These are the teeth of a cage-type track sprocket: nine straight bars, parallel to the axle, that push on lugs inside a rubber belt. Two 12 mm steel discs hold each bar, with their outer faces 55 mm from the sprocket's middle, in open slots 20.2 mm wide. The belt's two rows of lugs run from 62 to 84 mm on either side of the middle. The bars' axes lie 96 mm from the axle's. Peak drive torque is 660 N m, and one bar may carry all of it, shared by both rows. Mud and stones are normal. The robots built in a year take 540.

At 540 a year this should be a piece that needs one operation, so it is a length of S355 tube sawn square and welded into the discs.

The outside is 20 mm to suit the slots. The length is 168 mm, so both ends finish level with the lugs' outer faces and use their full width.

The peak force on a pin is 660 / 0.096 = 6.9 kN, or 3.4 kN for each row. It acts at the lugs' middle, 18 mm beyond the disc, and bends the pin with 62 N m. With a 12 mm bore the section is 684 mm³, which gives 91 MPa.

A solid bar would be only 15% stronger in bending but over half as heavy again. The round outside lets the lugs roll on and off.

The part in CadQuery (millimetres):

```python
"""Sprocket pin. It stands on z = 0 with its axis along z; the sprocket's middle is at z = 84."""

import cadquery as cq

GUIDE_S = (62, 84)
PIN_D = 20

outside = PIN_D
bore = PIN_D - 8
length = 2 * GUIDE_S[1]

result = cq.Workplane("XY").circle(outside / 2).circle(bore / 2).extrude(length)
```
